On each foot of a gait trainer, something has to keep a child's shoe in place on an aluminium footplate.

Origin: under the ankle, on the plate's top, x forward. The plate runs from x = -50 to 140 and is 102 wide, with corners rounded 16 at the heel and 35 at the toe. It has three countersunk M3 holes, at x = -30 in the middle and at x = 110, 28 to either side. On the outer side the leg's upright stands 65 from the middle.

Shoes are 185 to 235 long and up to 92 wide. They go in from the front or from above, and the toe may overhang. Two straps cross the instep; each swivels on an M4 screw at x = 66, one on each side, 15 and 19.5 above the plate. The child stands with 400 N. Wet shoes, daily wiping. 80 a year.

The shoe must be held behind and at the sides, and stay free at the toe, since lengths differ by 50 mm. So the part is a floor with a U-shaped wall. Sintered PA12 gives this in one piece without a mould, and is dyed black.

The floor is 5 mm thick and follows the plate's outline 1 mm inside its edge, so the plate takes the 400 N and no plastic overhangs. The wall is 4 thick and 30 high and leaves 92 mm inside. It is rounded behind the heel and ends at x = 82, just past the straps, with its upper front corners rounded by 10 so that a shoe doesn't catch.

Threads cut in nylon would wear, so brass inserts are melted in: three M3 in the floor, for screws from below, and one M4 in each side wall. The straps' different heights let one lie over the other.

The model, in build123d:

```python
"""Heel cup."""

import math
from build123d import *

FOOT_HEEL = 50
FOOT_TOE = 140
FOOT_W = 102
HEEL_SCREWS = [(-30, 0), (110, -28), (110, 28)]
FOOT_STRAP_X = 66
WEB_T = 1.5
HOOK_TAB = (60, 25, 3)
INSERT_D = {3: 4, 4: 5}
DOWN = (Align.CENTER, Align.CENTER, Align.MAX)


def sin(degrees):
    return math.sin(math.radians(degrees))


def cos(degrees):
    return math.cos(math.radians(degrees))


def facing(origin, way, x_dir=None):
    """A place whose z points this way."""
    return Location(Plane(origin, x_dir=x_dir, z_dir=way))


def rounded(corners):
    """A face through corners (x, y) or (x, y, radius)."""
    points, turns = [Vector(*c[:2]) for c in corners], []
    for k, p in enumerate(points):
        r = corners[k][2] if len(corners[k]) > 2 else 0
        a, b = (points[k - 1] - p).normalized(), (points[(k + 1) % len(points)] - p).normalized()
        half = a.get_angle(b) / 2
        reach = r * cos(half) / sin(half)
        turns.append((p + a * reach, p + (a + b).normalized() * (r / sin(half) - r), p + b * reach) if r else (p, None, p))
    edges = []
    for (start, middle, end), (following, _, _) in zip(turns, turns[1:] + turns[:1]):
        if middle is not None:
            edges.append(Edge.make_three_point_arc(start, middle, end))
        if (following - end).length > 1e-6:
            edges.append(Edge.make_line(end, following))
    face = Face(Wire(edges))
    return face if face.normal_at().Z > 0 else -face


def blind(d, depth):
    Cylinder(d / 2, depth, align=DOWN, mode=Mode.SUBTRACT)


HOOKED = WEB_T + HOOK_TAB[2]


def foot_outline(inset=0):
    half = FOOT_W / 2 - inset
    return rounded([(inset - FOOT_HEEL, -half, 16), (FOOT_TOE - inset, -half, 35), (FOOT_TOE - inset, half, 35), (inset - FOOT_HEEL, half, 16)])


HEEL_HALF = FOOT_W / 2 - 1
HEEL_FLOOR = 5
HEEL_WALL = 4
FOOT_STRAP_ENDS = [facing((FOOT_STRAP_X, s * HEEL_HALF, z), (0, s, 0), (0, 0, 1)) for s, z in ((-1, 15), (1, 15 + HOOKED))]

def plan(inset, front):
    back, half = 1 + inset - FOOT_HEEL, HEEL_HALF - inset
    return rounded([(back, -half, 40 - inset), (front, -half), (front, half), (back, half, 40 - inset)])
with BuildPart() as cup:
    extrude(plan(0, FOOT_STRAP_X + 16), 30)
    fillet(cup.edges().filter_by(Axis.Y).group_by(Axis.Z)[-1].sort_by(Axis.X)[-1], 10)
    extrude(plan(HEEL_WALL, FOOT_TOE), 30, mode=Mode.SUBTRACT)
    extrude(foot_outline(1), HEEL_FLOOR)
    with Locations(HEEL_SCREWS):
        Hole(INSERT_D[3] / 2)
    with Locations(FOOT_STRAP_ENDS):
        blind(INSERT_D[4], HEEL_WALL)

result = cup.part
```
